This wheel turns the hollow input of the reducer that rolls a robot's wrist. It sits on a 70 mm journal against a shoulder, with a parallel key 8 × 7 × 20 mm sunk 4 mm into the journal. A 36-tooth pinion of module 2, 20° pressure angle and 24 mm width drives it from 90 mm away. On the same axis another wheel begins 26 mm from the shoulder and turns at its own speed. The torque is 24 N m rated and 75 N m at peak, reversing, at up to 2,700 rpm in an oil bath. Tooth flanks can't be ground in our shop; 1,000 wheels are needed a year.

At 90 mm centres a 36-tooth pinion of module 2 needs a mate with 54 teeth, 108 mm on the pitch circle. I make the face 24 mm wide, which uses the pinion's full width and stays 2 mm clear of the next wheel.

The peak tooth force is 75 / 0.054 = 1,390 N, so strength isn't the problem; wear over long reversing duty is. 16MnCr5 is turned, hobbed, broached and case hardened, and the teeth run as hardened, with gaps cut 0.12 mm wider than half the pitch.

The large bore leaves a ring instead of a disc. From the corners of the keyway to the tooth roots there are still 13 mm, so the wheel needs no hub and can stay flat on both sides. The bore is ground to 69.96 mm after hardening and goes onto the journal warm. Small chamfers at both ends of the bore help it start.

The model, in build123d:

```python
"""A4 wheel."""

import math
from build123d import *

LEAD_IN = 0.5
SHRINK_FIT = 0.04  # off the bore of a hub that goes on warm
MODULE = 2
GEAR_W = 24
WHEEL_TEETH = 54
BACKLASH = 0.12
WHEEL_SEAT = 70
KEY_W = 8
KEY_H = 7
KEY_SUNK = 4


def polar(r, angle, about=(0, 0)):
    return about[0] + r * math.cos(math.radians(angle)), about[1] + r * math.sin(math.radians(angle))


def outline(points):
    """A face with straight sides; a third number rounds that corner, or chamfers it if negative."""
    corners = []
    for before, p, after in zip(points[-1:] + points, points, points[1:] + points):
        at = Vector(p[:2])
        corners += [at - (Vector(q[:2]) - at).normalized() * p[2] for q in (before, after)] if p[2:] and p[2] < 0 else [at]
    face = Face(Wire.make_polygon(corners))
    for p in points:
        if p[2:] and p[2] > 0:
            face = face.fillet_2d(p[2], [face.vertices().sort_by_distance((*p[:2], 0))[0]])
    return face


def oblong(w, h, r=0, at=(0, 0)):
    return outline([(at[0] + i * w / 2, at[1] + j * h / 2, *([r] if r else [])) for i, j in ((-1, -1), (1, -1), (1, 1), (-1, 1))])


def pad(face, z0, z1, places=(Location(),), mode=Mode.ADD, draft=0):
    """Extrudes a face from z0 to z1 at each place."""
    face = Pos(0, 0, z0) * (face if face.normal_at().Z * (z1 - z0) > 0 else -face)
    way = Vector(0, 0, z1 - z0)
    solid = Solid.extrude_taper(face, way, draft) if draft else Solid.extrude(face, way)
    add([place * solid for place in places], mode=mode)


def revolved(profile):
    return Solid.revolve(Plane.XZ * outline(profile), 360, Axis.Z)


def spin(profile, places=(Location(),), mode=Mode.ADD):
    """Revolves a profile of (radius, z) about z at each place."""
    solid = revolved(profile)
    add([place * solid for place in places], mode=mode)


def keyway_top(d):
    return d / 2 + KEY_H - KEY_SUNK + 0.3


def keyway(d, z0, z1):
    pad(oblong(keyway_top(d), KEY_W, at=(keyway_top(d) / 2, 0)), z0, z1, mode=Mode.SUBTRACT)


def half_gap(r, module, teeth):
    """Half the angle of a 20 degree involute tooth gap at radius r, in degrees."""
    pitch_r, pressure = module * teeth / 2, math.radians(20)
    roll = math.acos(min(1, pitch_r * math.cos(pressure) / r))
    return math.degrees((math.pi * module / 2 + BACKLASH) / (2 * pitch_r) + math.tan(roll) - roll - math.tan(pressure) + pressure)


def gear_blank(teeth, d):
    tip, seat = MODULE * (teeth / 2 + 1), (d - SHRINK_FIT) / 2
    return [(seat, 0, -LEAD_IN), (tip, 0, -LEAD_IN), (tip, GEAR_W, -LEAD_IN), (seat, GEAR_W, -LEAD_IN)]


teeth = WHEEL_TEETH
d = WHEEL_SEAT

root, tip = MODULE * (teeth / 2 - 1.25), MODULE * (teeth / 2 + 1.15)
radii = [root + (tip - root) * k / 6 for k in range(7)]
with BuildPart() as gear:
    spin(gear_blank(teeth, d))
    with BuildSketch(mode=Mode.PRIVATE) as gap:
        with BuildLine():
            left, right = ([polar(r, side * half_gap(r, MODULE, teeth)) for r in radii] for side in (1, -1))
            for flank in (left, right):
                ThreePointArc(flank[0], flank[2], flank[-1])
            Line(left[0], right[0])
            Line(left[-1], right[-1])
        make_face()
    pad(gap.face(), -1, GEAR_W + 1, [Rot(0, 0, (k + 0.5) * 360 / teeth) for k in range(teeth)], Mode.SUBTRACT)
    keyway(d, 0, GEAR_W)

result = gear.part
```
